- Closes the back of a brush holder in a mains drill, so that carbon and spring stay in while the drill is assembled and used.
- Datum: the middle of the holder's back face.
- The holder has a flange 12 × 12 mm, 2.5 mm thick. In front of it the body is 12 mm long and 9 mm wide, so the flange stands out 1.5 mm on two opposite sides.
- A brass terminal lies flush in the back face, and the spring pushes it outward. Its tag leaves on one of the other two sides, which must stay open.
- The cap goes on by hand, without tools. The housing then blocks its way back, 7.5 mm from the datum.
- The housing's pocket is 15.2 mm wide, and its walls are, at the narrowest, 1.4 mm behind the datum and 3.9 mm in front of it.
- Live parts inside; the brush runs hot.
- 400,000 a year, two per drill.

The flange already offers two edges to hold, so the cap is a short channel that slides over them. Two lips reach 1.4 mm in under the flange and take the spring's push. No snap hook is needed, because the housing stops the cap from sliding back.

Back and sides are about 1.2 mm thick after draft, and the lips about 1.1 mm. The cap is 14.8 mm wide, and it fills the space behind the holder almost completely. One end is closed and meets the flange as a stop. The other is open, and there the tag comes out.

It touches live brass and sits near a hot brush, so I mould it in flame-retardant, glass-filled PBT.

The mould's core leaves through the open end. The groove widens toward it by 0.55 degrees, which also makes the cap easy to start on the flange. Between lips and body there is 0.1 mm on each side.

The flange has play even at the closed end, where the groove is 12.2 × 2.6 mm. In a groove of exactly 12 × 2.5 mm, a flange only 0.05 mm thicker would stick about 2.6 mm short, and the housing leaves only 0.1 mm. Outside, the cap's open end is 5.1 mm deep. The pocket is 5.3 mm deep at its narrowest, which leaves 0.1 mm at the back and 0.1 mm at the lips.

The part in CadQuery (millimetres):

```python
"""Brush cap. It slides over the holder's flange, and its lips take the brush spring's force."""

import math
import cadquery as cq

HOLDER = (12, 9)
HOLDER_FLANGE = (12, 12, 2.5)
CAP_T = 1.4
PLAY = 0.1  # on the flange, and in the depth of the housing's pocket


def tan(degrees):
    return math.tan(math.radians(degrees))


def cap_groove():
    """Room in the cap for the holder's flange and body."""
    (long, wide, thick), neck = HOLDER_FLANGE, HOLDER[1] / 2 + 0.1
    length = long + 1

    def section(by):
        """The groove's outline with each side moved outward."""
        side = [
            (wide / 2 + PLAY + by, -by),
            (wide / 2 + PLAY + by, thick + PLAY + by),
            (neck + by, thick + PLAY + by),
            (neck + by, thick + 2 * CAP_T + by),
        ]
        return side + [(-y, z) for y, z in side[::-1]]

    return (
        cq.Workplane("YZ", origin=(-long / 2, 0, 0))
        .polyline(section(0)).close()
        .workplane(offset=length)
        .polyline(section(tan(0.55) * length)).close()
        .loft(ruled=True)
    )


long, wide, thick = HOLDER_FLANGE
cap = (
    cq.Workplane("ZY", origin=(long / 2, 0, thick / 2))
    .rect(thick + 2 * (CAP_T - PLAY), wide + 2 * CAP_T)
    .extrude(long + CAP_T, taper=0.55)
    .cut(cap_groove())
)

result = cap
```
